- Job: the part a sheet-metal water tank stands on; it keeps the tank's folded bottom edge off the ground.
- Tank base: 215 mm outside diameter, straight from 4 to 26 mm above the ground, flaring outward above that. Below, it rounds into the folded edge, whose lowest point is 3 mm up. The wall is 0.61 mm galvanised sheet.
- At the back, a bracket for a hinged foot strap is attached over 38° of arc, between 2 and 16 mm above the ground. It is formed to suit this part.
- Loads: 270 N of full tank plus 150 N of pumping thrust downward. On the pull, up to 90 N passes to the strap through the bracket.
- Set down on concrete and wet soil, and dragged about.
- Yearly number: 2,000.

A plain band does this job. It is mild steel strip, 25 × 1.52 mm, cut flat, rolled and butt welded. All but its lowest 4 mm lies against the straight part of the tank's base and ends 1 mm below the flare.

The ring reaches the ground while the tank's edge stays 3 mm up, so the fold does not wear through. Under 420 N the band carries only 0.4 MPa, so thickness is a matter of knocks and of a sound base for the welded bracket.

The bore is 215.24 mm, which leaves 0.12 mm all round for solder. Bare steel is used because welding would burn off a zinc coat; ring and bracket are hot-dipped together afterwards, weld included.

CAD program (FreeCAD, mm):

```python
"""Foot ring."""

import FreeCAD as App
import Part
from FreeCAD import Vector

BASE_R = 107.5
FOOT_H, FOOT_T = 25, 1.52
SOLDER_WIDE = 0.12
FOOT_BORE_R = BASE_R + SOLDER_WIDE

outside = 2 * (FOOT_BORE_R + FOOT_T)
bore = 2 * FOOT_BORE_R
height = FOOT_H

result = Part.makeCylinder(outside / 2, height).cut(Part.makeCylinder(bore / 2, height))
Part.show(result)
```
